Each side of the drone's cargo case is a 0.6 mm aluminium skin with flat bars riveted outside. One large bay needs a stiffener; 80 a year.

Measure across from the wall's middle and up from the ground. The bay is bounded by an upright bar to 17.5, a corner bar from 375, a top rail above 701, and the skin's lower edge at 219. All these bars stand 10 mm off the skin, and nothing may stand higher. A shorter stiffener already fills the corner near the middle upright, out to about 125 across and above 525. A short upright bar fills 287 to 323 across, up to 370.

A landing on one skid sends 0.7 kN of shear down through this bay, and the skin must not wrinkle. The wall is riveted from outside with 4.8 mm blind rivets. It lives outdoors.

First, does the bay need help? The shear is 700 N / (482 × 0.6 mm) = 2.4 MPa. A bare 0.6 mm sheet of this size wrinkles at about 1.3 MPa, so yes.

A diagonal splits the bay into smaller fields; a loaded wall must show that the largest of them stays flat. I run it from 88 across under the top rail down to 455 on the corner bar. That is 378 mm on its centre line, falling at about 41°, and it clears the shorter stiffener.

It is sawn from 6061 box section, 35 × 10 × 1 mm. The 10 mm depth keeps it flush with the other bars, and a closed section resists the twisting of a wrinkling skin better than a flat strip would. One end is cut level to lie under the rail, the other upright to meet the corner bar.

Three rivets, near the ends and in the middle, tie it to the skin. It is anodised for the weather.

The model, in CadQuery:

```python
"""Long brace, drawn lying along x. Its origin is the middle of its upper end, 88 across and 701 up on the wall;
x runs down the brace to the corner bar, and z points out from the skin's outer face."""

import math
import cadquery as cq

RIVET_D = 4.8
CASE_Y, CASE_TOP = 400, 736
RAIL_W, RAIL_T, RAIL_WALL, RAIL_R = 35, 10, 1, 1.5
UNDER_TOP = CASE_TOP - RAIL_W
SIDE_END = CASE_Y + RAIL_T - RAIL_W
LONG_BRACE = ((88, UNDER_TOP), (SIDE_END, 455), 0, 90)
RIVET_SHARES = (0.12, 0.5, 0.9)


def heading(start, end):
    return math.degrees(math.atan2(end[1] - start[1], end[0] - start[0]))


def box_tube(wide, high, wall, start, end, radius):
    """Along x, lying on z = 0."""
    section = cq.Workplane("YZ", origin=(start, 0, high / 2))
    outer = section.rect(wide, high).extrude(end - start).edges("|X").fillet(radius)
    inner = section.rect(wide - 2 * wall, high - 2 * wall).extrude(end - start).edges("|X").fillet(radius - wall)
    return outer.cut(inner)


def bar_cuts(start, end, *cuts):
    """Its length on the centre line, and the mitres of its two ends."""
    return math.dist(start, end), [(heading(start, end) - cut) % 180 - 90 for cut in cuts]


length, mitres = bar_cuts(*LONG_BRACE)
first, last = [RAIL_W * math.tan(math.radians(m)) for m in mitres]

mitred = (
    cq.Workplane("XY")
    .polyline([(-first, -RAIL_W), (length - last, -RAIL_W), (length + last, RAIL_W), (first, RAIL_W)])
    .close()
    .extrude(RAIL_T)
)
holes = (
    cq.Workplane("XY")
    .pushPoints([(length * share, 0) for share in RIVET_SHARES])
    .circle((RIVET_D + 0.1) / 2)
    .extrude(RAIL_T)
)

result = (
    box_tube(RAIL_W, RAIL_T, RAIL_WALL, -RAIL_W, length + RAIL_W, RAIL_R)
    .intersect(mitred)
    .cut(holes)
)
```
